Needed: 2,000 a year, two per instrument.

- It closes one end of an oil-filled silver block, carries the end of a stirrer, and lets a magnet outside turn a magnet inside. Nothing may leak.
- Datum: inner face of the block's end wall, on the stirrer's axis; x outward.
- The wall is 4 mm thick with a 5 mm bore. The joint must hold hot oil for good.
- Stirrer, plastic: journal 4.12 mm from x = −0.25 to 4.15; ring magnet 4 mm across from 4.35 to 7.35; tail 1.45 mm, ending at 7.55. The magnets pull it outward, and this part takes the thrust.
- Outer magnet: 6 mm across, near face at x = 8.35.
- 6,000 rpm, up to 1.3 N mm.
- Oil at 100 °C, 1.3 bar over the room.
- Around it: 5.8 mm across is free.

A closed can needs no rotating seal. It must be non-magnetic and take brazing, so it is turned from stainless 316.

Between the stirrer's tail and the outer magnet there is only 0.8 mm. The bore ends at x = 7.6, where its flat floor takes the tail's thrust. The floor is 0.4 mm thick, which leaves 0.35 mm to the spinning magnet. Clamped at its rim it sees 0.75 x 0.13 MPa x 2.1² / 0.4² = 2.7 MPa, so thinness costs no strength and keeps the magnets 1 mm apart.

The bore is 4.2 mm throughout: 0.08 mm of play on the journal, and 0.1 mm all round the magnet.

Outside, a 4.92 mm spigot fills the wall's bore with a 0.04 mm gap for the braze. Beyond it the can grows to 5.6 mm, and this shoulder stops against the block and sets the depth.

Everything is cut in one chucking, so bore and spigot run true.

The model, in CadQuery:

```python
"""Drive bearing. A closed can: two magnets pass 1.3 N mm through its floor, so that no shaft leaves the oil. Its z is the brief's x, from the same datum."""

import cadquery as cq

BLOCK_L = 45.5
ROOM_L = 37.5
BEARING_D = 5
BEARING_L = (BLOCK_L - ROOM_L) / 2
CAN_D = 5.6
CAN_BORE = 4.2
CAN_L = 8
CAN_FLOOR = 0.4

result = (
    cq.Workplane("XY")
    .circle(BEARING_D / 2 - 0.04)
    .extrude(BEARING_L)
    .faces(">Z")
    .workplane()
    .circle(CAN_D / 2)
    .extrude(CAN_L - BEARING_L)
    .cut(cq.Workplane("XY").circle(CAN_BORE / 2).extrude(CAN_L - CAN_FLOOR))
)
```
